The rotating top of an outrunner motor: it joins the magnet ring, the shaft and the propeller hub. Heights are over the top face of the upper bearing, on the shaft's axis.

- Bearing inner ring: 12 by 15.8 mm, to be touched alone.
- Shaft: 12 mm, pressed in from above. Its 16 mm head bears on this piece at 8.5.
- Steel magnet ring: bore 83, outside 87, upper edge at 5. It is pressed on and must run true, as the air gap is 0.5 mm.
- Stator: 78 mm across, bore 40, core up to 1.0; coil ends up to 3.1 between radii 25 and 37. The fixed motor base fills its bore up to 0.
- Hub: sits at 8.5 on a foot of 22 by 45 mm, with four M3 screws at ±5.5 and ±13.

It passes 5.5 N m and 150 N of lift at 4,300 rpm, from -10 to 40 °C. The windings need cooling air. 1,200 a year.

The 0.5 mm air gap decides the process. I turn the bell from 6061-T6 and cut the shaft's bore, the boss and the ring's register in one chucking, so they share an axis.

The register is 83.06 mm across and 3 mm long. At -10 °C aluminium shrinks about 0.03 mm more than steel, so half of the 0.06 mm interference remains; retaining compound helps to carry the torque. The bore is 11.97 mm for the pressed shaft. A 15.4 mm nose touches only the bearing's inner ring.

Under the disc a ring groove from radius 21.5 to 38.5 clears the coil ends by 0.5 mm. Twelve milled channels, 12 mm wide, run out through the rim above the magnet ring. They draw air up through the windings and throw it out. They also cut through the register, of which a little under half is left to grip, and leave 1.2 mm of skin under the dished top. The solid 36 mm boss in the middle gives the four M3 threads 7.7 mm of depth.

The model, in CadQuery:

```python
"""Motor bell. Its z counts from the axis of the arm's tube: the upper bearing's top face is at z = 59.5."""

import cadquery as cq

PRESS = 0.03  # interference of the motor shaft
LEAD_IN = 0.4  # chamfer at the mouth of a seat
CASE_Z = (19.5, 40)
BASE_Z = CASE_Z[1]
BASE_H = 19.5
SHAFT_D = 12
STATOR_D = 78
MAGNET_T = 2
AIR_GAP = 0.5
MOTOR_D, YOKE_Z = 87, (42, 64.5)
YOKE_BORE = STATOR_D + 2 * (AIR_GAP + MAGNET_T)
YOKE_PRESS, REGISTER_L, REGISTER_LEAD = 0.06, 3, 0.7  # the yoke is pressed onto the bell's register with retaining compound: interference, length, lead-in
REGISTER_D, REGISTER_Z = YOKE_BORE + YOKE_PRESS, YOKE_Z[1] - REGISTER_L
COIL_WAY = (21.5, 38.5)  # radii of the ring groove under the bell, which clears the coils' ends
BELL_TOP, BELL_DISH, BELL_DISH_D, BELL_EDGE = 68.5, 0.5, 78, 1
FAN_CHANNELS, FAN_W, FAN_R, FAN_TOP = 12, 12, 28, 66.8  # the bell's fan draws air up through the windings and throws it out over the yoke
BELL_UNDER, BELL_BOSS_D, BELL_NOSE_D, BELL_NOSE = 63.1, 36, 15.4, 0.8
HUB_Z = BELL_TOP - BELL_DISH
HUB_SCREWS = [(x, y) for x in (-5.5, 5.5) for y in (-13, 13)]
HUB_SCREW_D = 3
BOSS_Z = BASE_Z + BASE_H + BELL_NOSE

BASE_TOP = BASE_Z + BASE_H
BELL_BORE = SHAFT_D - PRESS
BELL_BELOW = [(BELL_NOSE_D / 2, BASE_TOP), (BELL_NOSE_D / 2, BOSS_Z), (BELL_BOSS_D / 2, BOSS_Z), (BELL_BOSS_D / 2, REGISTER_Z), (REGISTER_D / 2 - LEAD_IN, REGISTER_Z),
              (REGISTER_D / 2, REGISTER_Z + REGISTER_LEAD), (REGISTER_D / 2, YOKE_Z[1]), (MOTOR_D / 2 - LEAD_IN, YOKE_Z[1]), (MOTOR_D / 2, YOKE_Z[1] + LEAD_IN)]
BELL_RIM = [(MOTOR_D / 2, BELL_TOP - BELL_EDGE), (MOTOR_D / 2 - BELL_EDGE, BELL_TOP)]
BELL_ABOVE = [(BELL_DISH_D / 2 + BELL_DISH, BELL_TOP), (BELL_DISH_D / 2, HUB_Z), (BELL_BORE / 2 + LEAD_IN, HUB_Z), (BELL_BORE / 2, HUB_Z - LEAD_IN)]

bell = (
    cq.Workplane("XZ")
    .polyline([(BELL_BORE / 2, BASE_TOP), *BELL_BELOW, *BELL_RIM, *BELL_ABOVE])
    .close()
    .revolve(360, (0, 0, 0), (0, 1, 0))
)
screw_holes = (
    cq.Workplane("XY", origin=(0, 0, BOSS_Z))
    .pushPoints(HUB_SCREWS)
    .circle(HUB_SCREW_D / 2)
    .extrude(HUB_Z - BOSS_Z)
)
coil_groove = (
    cq.Workplane("XY", origin=(0, 0, REGISTER_Z))
    .circle(COIL_WAY[1])
    .circle(COIL_WAY[0])
    .extrude(BELL_UNDER - REGISTER_Z)
)
fan = (
    cq.Workplane("XY", origin=(0, 0, BOSS_Z))
    .polarArray(FAN_R + MOTOR_D / 8, 0, 360, FAN_CHANNELS)
    .slot2D(MOTOR_D / 4 + FAN_W, FAN_W)
    .extrude(FAN_TOP - BOSS_Z)
)

result = bell.cut(screw_holes).cut(coil_groove).cut(fan)
```
